- Carries the controls and the motor controller at the back of a child's kart, under a plastic cover.
- Datum: axis of a 20 mm frame tube that runs lengthwise, and a cross tube's axis ahead. This piece is welded on top of the lengthwise tube.
- Controls face up, 138 mm above the datum, 1.5 mm outboard: breaker (11 mm neck) 71 mm behind, socket (16 mm) 103 mm behind, switch (28.5 x 22 mm cut-out, 25 mm wide rim) 140 mm behind.
- Controller: upright, on the outboard side, centred 107 mm behind and 64 mm up; 39 mm deep; four M4 fixings, 68 mm lengthwise by 87 mm high.
- The cover's wall is 65 mm outboard.
- Batteries start 12.5 mm inboard and rise 98 mm.
- Two cable ties hold leads at the front edge, 62 and 95 mm up. They pass round a rubber trim on that edge, whose legs reach 7 mm in.
- Load: 50 N sideways at the socket.
- 30,000 a year.

One channel in 2 mm DC01 does it all: a foot on the tube, an upright wall for the controller and a top for the controls. It's pierced and blanked flat, so every hole is in place before the two bends.

The wall's outer face stands 22.5 mm outboard. With the 39 mm controller that leaves about 3 mm to the cover. Inside, 33 mm remains between wall and batteries for the switch, the breaker and their leads.

The top reaches 38 mm inward, enough for the switch's rim, and the foot 28 mm, past the tube's crown where it's welded. The piece is 130 mm long. With 50 N at the socket, the moment at the lower bend is 50 x 124 = 6,200 N mm; on 87 mm³ that's 71 MPa, half the sheet's lowest yield.

The wall has four 4 mm holes for press-in studs, and two 6 mm holes near its front edge for the ties.

The part in FreeCAD (millimetres):

```python
"""Panel."""

import FreeCAD as App
import Part
from FreeCAD import Vector

TUBE = 20
R = TUBE / 2
PANEL_T, PANEL_X, PANEL_Y, PANEL_Z, PANEL_REACH, PANEL_FOOT, SLOT_Y = 2, (678, 808), -118, 138, 38, 28, -97
STUD_D = 4
TIE_HOLE = 6
TIE_HOLE_IN = 13.5
LEAD_TIE_Z = 95
CHARGE_TIE_Z = 62
BREAKER_X, SOCKET_X, SWITCH_X, SWITCH_CUT = 716, 748, 785, (28.5, 22)
CASE_AT = (752, 64)
CASE_STUDS = (68, 87)

X, Y = Vector(1, 0, 0), Vector(0, 1, 0)


def edges_at(shape, axis, z):
    """The edges along an axis at height z."""
    return [
        e
        for e in shape.Edges
        if abs(e.CenterOfMass.z - z) < 0.01 and e.tangentAt(e.FirstParameter).cross(axis).Length < 0.01
    ]


def panel():
    """The wall, with y downward from the tubes' axes, x to the rear from a point 645 mm ahead of the cross tube's axis,
    and z inward from the wall's outer face, 22.5 mm outboard of the lengthwise tube's axis.
    PANEL_Y and SLOT_Y count from the kart's middle, 95.5 mm inboard of that axis.
    The foot lies on the lengthwise tube, and the top ends 3 mm past the batteries' edge."""
    t = PANEL_T
    profile = [
        (-R, PANEL_FOOT),
        (-R, 0),
        (-PANEL_Z, 0),
        (-PANEL_Z, PANEL_REACH),
        (-PANEL_Z + t, PANEL_REACH),
        (-PANEL_Z + t, t),
        (-R - t, t),
        (-R - t, PANEL_FOOT),
        (-R, PANEL_FOOT),
    ]
    outline = Part.makePolygon([Vector(PANEL_X[0], y, z) for y, z in profile])
    body = Part.Face(outline).extrude(Vector(PANEL_X[1] - PANEL_X[0], 0, 0))
    # all bends are square, with an inside radius of one thickness
    body = body.makeFillet(t, edges_at(body, X, t))
    body = body.makeFillet(2 * t, edges_at(body, X, 0))
    body = body.makeFillet(2, edges_at(body, Y, PANEL_FOOT))
    body = body.makeFillet(5, edges_at(body, Y, PANEL_REACH))

    slot_z = SLOT_Y - PANEL_Y
    cuts = []
    for x, size in ((BREAKER_X, 11.2), (SOCKET_X, 16.2)):
        cuts.append(Part.makeCylinder(size / 2, t, Vector(x, -PANEL_Z, slot_z), Y))
    width, height = SWITCH_CUT
    bottom = slot_z - height / 2
    switch = Part.makeBox(width, t, height, Vector(SWITCH_X - width / 2, -PANEL_Z, bottom))
    cuts.append(switch.makeFillet(0.4, edges_at(switch, Y, bottom) + edges_at(switch, Y, bottom + height)))
    for i in (-0.5, 0.5):
        for j in (-0.5, 0.5):
            at = Vector(CASE_AT[0] + i * CASE_STUDS[0], -CASE_AT[1] + j * CASE_STUDS[1], 0)
            cuts.append(Part.makeCylinder(STUD_D / 2, t, at))
    for z in (LEAD_TIE_Z, CHARGE_TIE_Z):
        cuts.append(Part.makeCylinder(TIE_HOLE / 2, t, Vector(PANEL_X[0] + TIE_HOLE_IN, -z, 0)))
    return body.cut(cuts)


result = panel()
Part.show(result)
```
